- Goes on each terminal post of a battery cell and carries the rubber seal that slides in the lid. The positive post rises 10.5 mm in 15 years and takes it along.
- Datum: the lid's top face, on the post's axis.
- Post, lead-tin: 28 mm across at +9 mm. A shoulder at +6 mm steps out to 30.4 mm, and below it the post widens by 2° a side.
- Seal, EPDM, moulded onto this part beforehand: from -21.7 to -11.2 mm in a 50 mm well. It needs 1.5 mm of thickness against the post, 1.5 mm underneath and 4 mm toward the well.
- Polarity ring: 40.8 mm hole, underside at -0.7 mm, fitted afterwards.
- The copper link lies at +10 mm and must not touch this part.
- No gas may pass between part and post. At 23 kPa the gas lifts part and seal with 0.023 x 0.785 x (50² - 31.6²) = 27 N.
- Acid, -20 to +50 °C.
- 40,000 a year, fitted from above.

Fifteen years without a leak along the post calls for a fused joint, so the sleeve is lead-tin like the post and melts into it without filler. It is gravity die-cast. The whole bore narrows upward, so one core leaves from below.

A 3 mm lip at the top sits on the post's shoulder, which sets the height. Its 28.4 mm hole leaves 0.2 mm round the post, to be closed by fusing. Fused only 1 mm deep, the joint sees 27/(3.14 x 28 x 1) = 0.3 MPa.

The rubber is already on when the lead melts. It begins 20 mm below the fused face, and between them the bore stands 0.5 mm clear of the post, so less heat crosses from it.

The skirt is 41.5 mm across, with two grooves 0.8 mm deep that key the rubber and lengthen the acid's path. Above it the collar is at most 40 mm, so it passes the ring with at least 0.4 mm a side. The top ends at +9 mm, 1 mm under the link.

CAD program (build123d, mm):

```python
"""Post sleeve."""

from math import radians, tan
from build123d import *

DRAFT = 1
RING_SEAT = -0.7
COLLAR_D, COLLAR_H = 40, 9
POST_D, POST_STEP, CAST_DRAFT = 28, 1.2, 2  # the post at its top, and the shoulder that seats the sleeve
SLEEVE_D, SLEEVE_BORE, WELD_ROOT, WELD_GAP = 41.5, 35.2, 6, 0.2
GROWTH = 10.5  # the post rises so far as the positive plates grow by 3%
SEAL_H = 10.5
SEAL_SOLE = 1.5
SEAL_TOP = RING_SEAT - GROWTH
SEAL_FOOT = SEAL_TOP - SEAL_H
SLEEVE_FOOT = SEAL_FOOT + SEAL_SOLE


def row(count, pitch):
    return [(i - (count - 1) / 2) * pitch for i in range(count)]


def lean(height, angle=DRAFT):
    return height * tan(radians(angle))


def section(*points):
    """Half section of a round feature, from (radius, height) corners."""
    with BuildSketch(Plane.XZ) as half:
        Polygon(*points, align=None)
    return half.sketch


def cone(d, z0, z1, angle=DRAFT):
    """Half section of a boss or bore that is d across at z0 and narrows toward z1."""
    return section((0, z0), (d / 2, z0), (d / 2 - lean(abs(z1 - z0), angle), z1), (0, z1))


def post_r(z):
    """Radius of the tapered post under its shoulder, z above the lid's top face."""
    return POST_D / 2 + POST_STEP + lean(WELD_ROOT - z, CAST_DRAFT)


with BuildPart() as sleeve:
    revolve(cone(COLLAR_D, SEAL_TOP, COLLAR_H), Axis.Z)
    fillet(sleeve.edges().sort_by(Axis.Z)[-1], 1.2)
    revolve(cone(SLEEVE_D, SEAL_TOP, SLEEVE_FOOT, 0), Axis.Z)
    revolve(cone(SLEEVE_BORE, SLEEVE_FOOT, SEAL_TOP, CAST_DRAFT), Axis.Z, mode=Mode.SUBTRACT)
    fillet(sleeve.edges().filter_by_position(Axis.Z, SEAL_TOP, SEAL_TOP).sort_by(SortBy.LENGTH)[0], 0.8)
    # It sits on the post's shoulder and only its top is fused; a relief keeps the heat from the rubber
    revolve(cone(2 * post_r(SEAL_TOP) + 1, SEAL_TOP, WELD_ROOT, CAST_DRAFT), Axis.Z, mode=Mode.SUBTRACT)
    revolve(cone(POST_D + 2 * WELD_GAP, COLLAR_H, WELD_ROOT, -CAST_DRAFT), Axis.Z, mode=Mode.SUBTRACT)
    # Grooves key the rubber and lengthen the acid's path
    with Locations(*[(0, 0, (SLEEVE_FOOT + SEAL_TOP) / 2 + z) for z in row(2, 3.5)]):
        Torus(SLEEVE_D / 2 + 0.4, 1.2, mode=Mode.SUBTRACT)

result = sleeve.part
```
